- One of a pair that ties a forklift's mast back to its chassis, above the mast's bolted foot.
- Datum: x forward from the load axle, z up from the floor; y = 0 is the upright's flat outer face.
- Upright: from x = −105 to 14, running past the bracket's whole height.
- Back plate: joins both brackets and is bolted to the chassis. Its end face lies at y = 0, from x = −245 to −225 and z = 685 to 806. The chassis wall begins at x = −245.
- On one side a measuring wire's arm travels past, so keep behind x = −5.
- Load: 7 kN forward pull, from the rated load's tipping moment.
- Hands reach it. 400 a year.

Upright and back plate end in the same plane, y = 0, so a flat plate laid over both joins them with no bend. Laser cutting gives the outline, and tumbling breaks the edges that hands meet.

Along the upright the plate is 250 mm high, from z = 675 to 925, for long welds. It steps down to 120 mm towards the back plate. There 7 kN on 120 × 25 mm is only 2.3 MPa, so strength doesn't set the 25 mm thickness of S355.

The front edge stops at x = −12, which leaves the wire's arm 7 mm. The rear edge ends flush with the back plate at x = −245. The upper corners are rounded by 25 to 45 mm, and an upright slot of 145 × 36 mm is cut over the upright. The same plate fits left and right.

CAD program (CadQuery, mm):

```python
"""Mast bracket, drawn lying flat: x runs forward from the load axle, y is the height above the floor, and z is the thickness, from the upright's outer face."""

import cadquery as cq

FRONT_X = -245
BRACKET_Z, BRACKET_T, BRACKET_TAIL = (675, 925), 25, 795

low, high = BRACKET_Z
bracket = (
    cq.Workplane("XY")
    .polyline([(FRONT_X, low), (-12, low), (-12, high), (-112, high), (-168, BRACKET_TAIL), (FRONT_X, BRACKET_TAIL)])
    .close()
    .extrude(BRACKET_T)
)
for x, y, radius in [(-12, low, 15), (-12, high, 25), (-112, high, 35), (-168, BRACKET_TAIL, 45)]:
    bracket = bracket.edges(cq.selectors.NearestToPointSelector((x, y, BRACKET_T / 2))).fillet(radius)

slot = cq.Workplane("XY").center(-64, 806).slot2D(145, 36, 90).extrude(BRACKET_T)

result = bracket.cut(slot)
```
